- Needed: 400 a year, four per drone, to hold a plastic canopy down on its foam seal. Each comes off whenever the canopy does.
- Datum: x from the hub's centre along one of its tips, z from the deck's top face.
- The canopy's top is flat at z = 14 there and ends at x = 349, where a notch 40.4 mm wide opens outward.
- In the notch stands a lug, 40 mm wide and 11 mm high. Its outer face is at x = 366, with M3 threads at y = ±14, z = 5.
- The deck is 3 mm thick and ends at x = 364. Its cut edge should be hidden where the lug stands.
- Air suction lifts the canopy with about 15 N at each tip.
- The canopy's rim is 2.6 mm thick, with about 550 mm of its length to each tip. Held down, it sinks 1.5 mm into 4 mm of foam.
- Outdoors, in rain and sun.

One bend does the job: a leg that screws to the lug's outer face, and a leg that reaches in over the canopy. I cut it from 2 mm 5052 sheet, which folds well at an inside radius of 2 mm, and powder-coat it.

The upper leg starts at x = 340, so it rests on the last 9 mm of the canopy over a width of 40 mm. The clip carries the foam's push as well as the suction. I take 0.05 MPa for soft sealing foam squeezed this far, which is a usual value and not one measured on this foam. That makes 550 x 2.6 x 0.05 = 71.5 N at each tip, and 86.5 N with the suction. It acts about 22.5 mm from the middle of the upright leg. That makes 86.5 x 22.5 = 1950 N mm, and about 88 MPa across the two screw holes. The sheet is of temper H32, which yields at 160 MPa or more, so it holds, with nearly half its strength left for rough hands.

The upright leg hangs to z = −3, level with the deck's underside, and covers its edge over the lug's width. The clip is as wide as the lug, so the two line up. Two M3 screws from outside free it without disturbing the lug.

CAD program (CadQuery, mm):

```python
"""Canopy clip."""

import cadquery as cq

BOTH = (1, -1)
CLEAR = {3: 3.4, 4: 4.5, 5: 5.5, 6: 6.6}
ARM_Z = 955
PLATE_T, HUB_H = 3, 76
CEILING_Z = ARM_Z + HUB_H / 2
DECK_Z = CEILING_Z + PLATE_T
SHEET_T, SHEET_R = 2, 2  # the sheet's thickness and inside bend radius
CANOPY_TIP_Z = 1010
LUG_X1 = 366
LUG_W = 40
CLIP_X0, CLIP_DROP = 340, 3
CLIP_SCREW_Y = 14
CLIP_SCREW_Z = 5

# the inside corner of the bend
CLIP_X, CLIP_Z = LUG_X1, CANOPY_TIP_Z - DECK_Z
CLIP_SECTION = [
    (CLIP_X0, CLIP_Z),
    (CLIP_X, CLIP_Z),
    (CLIP_X, -CLIP_DROP),
    (CLIP_X + SHEET_T, -CLIP_DROP),
    (CLIP_X + SHEET_T, CLIP_Z + SHEET_T),
    (CLIP_X0, CLIP_Z + SHEET_T),
]

clip = (
    cq.Workplane("XZ")
    .polyline(CLIP_SECTION)
    .close()
    .extrude(LUG_W / 2, both=True)
    .edges(cq.selectors.NearestToPointSelector((CLIP_X, 0, CLIP_Z)))
    .fillet(SHEET_R)
    .edges(cq.selectors.NearestToPointSelector((CLIP_X + SHEET_T, 0, CLIP_Z + SHEET_T)))
    .fillet(SHEET_R + SHEET_T)
)

screw_holes = (
    cq.Workplane("YZ", origin=(LUG_X1, 0, 0))
    .pushPoints([(s * CLIP_SCREW_Y, CLIP_SCREW_Z) for s in BOTH])
    .circle(CLEAR[3] / 2)
    .extrude(SHEET_T)
)

result = clip.cut(screw_holes)
```
